This plate ties six hip holders to the body of a 2 kg walking robot, and cools its converter (6.3 W walking, 14.5 W at worst). Datum: body centre, x across, y rearward.

Hip axes: (±99, 0) facing straight out; (±76, ±125) turned 40° towards the ends. Along each hip's direction: M3 screws at +14.5, ±8.5 aside, and at −45.5, ±11 aside. A 4 mm wide lead turns down at +18.5. Three leads enter at −50 and must be tied just inside. The body stands on the plate: its ends lie at y ±108, and its hip posts, 30 mm wide, reach out to −41.2 along each hip.

Other M3 screws: (±45.5, −72), (±24.5, −72), (±24.5, 6), (±27, 28), (±31.5, 40), (±33.5, 52), (±33.5, 70).

A plastic collar, 2.2 mm deep, lines the battery's opening: 37.4 wide from y −91.7 to 32.8, then 52.4 wide to 72.2. The collar's corners are rounded to 1.5 mm.

Each hip pulls with up to 40 N. Five a year, dry rooms.

The plate must hold six hips in line and spread heat, so it is aluminium 5052-H32 sheet, 2.28 mm thick. Laser cutting suits five flat plates a year with this many holes. Deburring and black anodising follow.

Strength asks little. Across the screw holes of an arm, 19.2 × 2.28 mm remain, and 40 N gives 0.9 MPa.

Each arm is 26 mm wide and ends 21.5 mm beyond its hip axis. A notch 7 mm wide and 5 mm deep in its end lets the servo's lead turn down, and leaves about 4 mm to each screw hole. Inside each hip, two windows of 10 × 5 mm leave a 5 mm bar, round which a cable tie is passed from below.

The battery's opening follows the collar with 0.2 mm of play, and its corners have 1.5 mm radii. All screw holes are 3.4 mm, so one size serves every M3.

The part in build123d (millimetres):

```python
"""Base plate. Heights count from the ears of the hip servos; the plate's upper face lies 29.6 below them."""

import math
from build123d import *

CORNER_HIP_X, CORNER_HIP_Y, CORNER_HIP_ANGLE = 76, 125, 40
MIDDLE_HIP_X = 99
M3_CLEAR = 3.4
COLUMN_D = 9
PLAY = 0.2
HOLDER_IN = -41
HOLDER_OUT = 21.5
HOLDER_W = 30
NOTCH_W = 7
NOTCH_X = 16.5
FOOT_SCREWS = [(14.5, 8.5), (14.5, -8.5)]
PIN_X = -45.5
FLOOR = -29.6
PLATE_T = 2.28  # 0.09 inch aluminium sheet; it is the converter's heat sink too
BELLY = FLOOR - PLATE_T
BODY_HALF_W, BODY_HALF_L = 50, 108
ARM_W, PLATE_LIP = 26, 3
POST_OUT, POST_IN = HOLDER_IN - PLAY, -50
POST_SCREWS = [(PIN_X, 11), (PIN_X, -11)]
TIE_X = -54.5
TIE_BAR = 5
TIE_WINDOW = (10, 5)
WALL_SCREW = (BODY_HALF_W - COLUMN_D / 2, -72)
BAY_HALF_W, BAY_FRONT, BAY_REAR = 17.5, -90.5, 71
COLLAR_T = 1.2
OPENING_R = 1.5
GRIP_HALF_W = 25
GRIP_FRONT = 34
COLUMN_X, BOARD_SCREW_YS = 24.5, (-72, 6)
DOOR_COLUMN = (27, 28)  # the battery door's rear screws, wider apart than its front ones, so it fits one way only
BOX_COLUMN = (31.5, 40)
HEAT_BLOCK_X = 33.5
HEAT_BLOCK_PITCH = 18
CONVERTER_Y = 61


def polar(r, angle):
    return r * math.cos(math.radians(angle)), r * math.sin(math.radians(angle))


def both_sides(points):
    """A closed outline from its half at +x."""
    return [*points, *((-x, y) for x, y in reversed(points))]


def corner_point(u, v=None, y=None):
    """Plan position of a point u along the left front holder, and v across it or at a given y."""
    c, s = polar(1, CORNER_HIP_ANGLE)
    if v is None:
        v = (y + CORNER_HIP_Y + u * s) / c
    if u is None:
        u = (v * c - y - CORNER_HIP_Y) / s
    return CORNER_HIP_X + u * c + v * s, -CORNER_HIP_Y - u * s + v * c


HOLDERS = {
    "right front": (Pos(-CORNER_HIP_X, -CORNER_HIP_Y) * Rot(0, 0, 180 + CORNER_HIP_ANGLE), 1),
    "right middle": (Pos(-MIDDLE_HIP_X, 0) * Rot(0, 0, 180), 1),
    "right rear": (Pos(-CORNER_HIP_X, CORNER_HIP_Y) * Rot(0, 0, 180 - CORNER_HIP_ANGLE), -1),
    "left front": (Pos(CORNER_HIP_X, -CORNER_HIP_Y) * Rot(0, 0, -CORNER_HIP_ANGLE), -1),
    "left middle": (Pos(MIDDLE_HIP_X, 0), -1),
    "left rear": (Pos(CORNER_HIP_X, CORNER_HIP_Y) * Rot(0, 0, CORNER_HIP_ANGLE), 1),
}
NOSE_LEGS = [leg for leg in HOLDERS if "front" in leg]
FRAME_LEGS = [leg for leg in HOLDERS if "front" not in leg]


def post_screws(legs):
    return [tuple((HOLDERS[leg][0] * Pos(p)).position)[:2] for leg in legs for p in POST_SCREWS]


def pair(x, *ys):
    return [(i * x, y) for y in ys for i in (1, -1)]


NOSE_SCREWS = post_screws(NOSE_LEGS)
FRAME_SCREWS = post_screws(FRAME_LEGS) + pair(*WALL_SCREW)
HEAT_BLOCK_HOLES = [(0, i * HEAT_BLOCK_PITCH / 2) for i in (1, -1)]
CONVERTER_SCREWS = pair(HEAT_BLOCK_X, *(CONVERTER_Y + y for _, y in HEAT_BLOCK_HOLES))
DOOR_EARS = [(COLUMN_X, BOARD_SCREW_YS[0]), DOOR_COLUMN]
DOOR_SCREWS = [spot for ear in DOOR_EARS for spot in pair(*ear)]
BOX_SCREWS = pair(COLUMN_X, BOARD_SCREW_YS[1]) + pair(*BOX_COLUMN)


def bay_outline(grow=0):
    """The battery's bay in plan, wider at the rear, where its connector is gripped."""
    return both_sides([(BAY_HALF_W + grow, BAY_FRONT - grow), (BAY_HALF_W + grow, GRIP_FRONT - grow), (GRIP_HALF_W + grow, GRIP_FRONT - grow), (GRIP_HALF_W + grow, BAY_REAR + grow)])


ARM_HOLES = [tuple((place * Pos(p)).position)[:2] for place, _ in HOLDERS.values() for p in FOOT_SCREWS]

x, y = corner_point(POST_OUT, HOLDER_W / 2)
with BuildPart() as plate:
    with BuildSketch(Plane.XY.offset(BELLY)):
        front = corner_point(POST_OUT + PLATE_LIP, y=-BODY_HALF_L - PLATE_LIP)
        side = (MIDDLE_HIP_X + POST_OUT, y)
        Polygon(*both_sides([front, side, (side[0], -side[1]), (front[0], -front[1])]), align=None)
        with Locations(*(place for place, _ in HOLDERS.values())), Locations(((POST_IN + HOLDER_OUT) / 2, 0)):
            RectangleRounded(HOLDER_OUT - POST_IN, ARM_W, 3)
        # The hip servo's lead passes a notch in the end of each arm
        with Locations(*(place for place, _ in HOLDERS.values())), Locations((HOLDER_OUT, 0)):
            RectangleRounded(2 * (HOLDER_OUT - NOTCH_X), NOTCH_W, 1.5, mode=Mode.SUBTRACT)
        # Where the leads enter the body, two windows leave a bar: the leads are tied to it from below
        with Locations(*(place for place, _ in HOLDERS.values())), Locations((TIE_X, 0)), GridLocations(0, TIE_BAR + TIE_WINDOW[1], 1, 2):
            RectangleRounded(*TIE_WINDOW, 1.5, mode=Mode.SUBTRACT)
        with Locations(*NOSE_SCREWS, *FRAME_SCREWS, *BOX_SCREWS, *DOOR_SCREWS, *CONVERTER_SCREWS, *ARM_HOLES):
            Circle(M3_CLEAR / 2, mode=Mode.SUBTRACT)
    extrude(amount=PLATE_T)
    with BuildSketch(Plane.XY.offset(BELLY)) as opening:
        Polygon(*bay_outline(COLLAR_T + PLAY), align=None)
        fillet(opening.vertices(), OPENING_R)
    extrude(amount=PLATE_T, mode=Mode.SUBTRACT)

result = plate.part
```
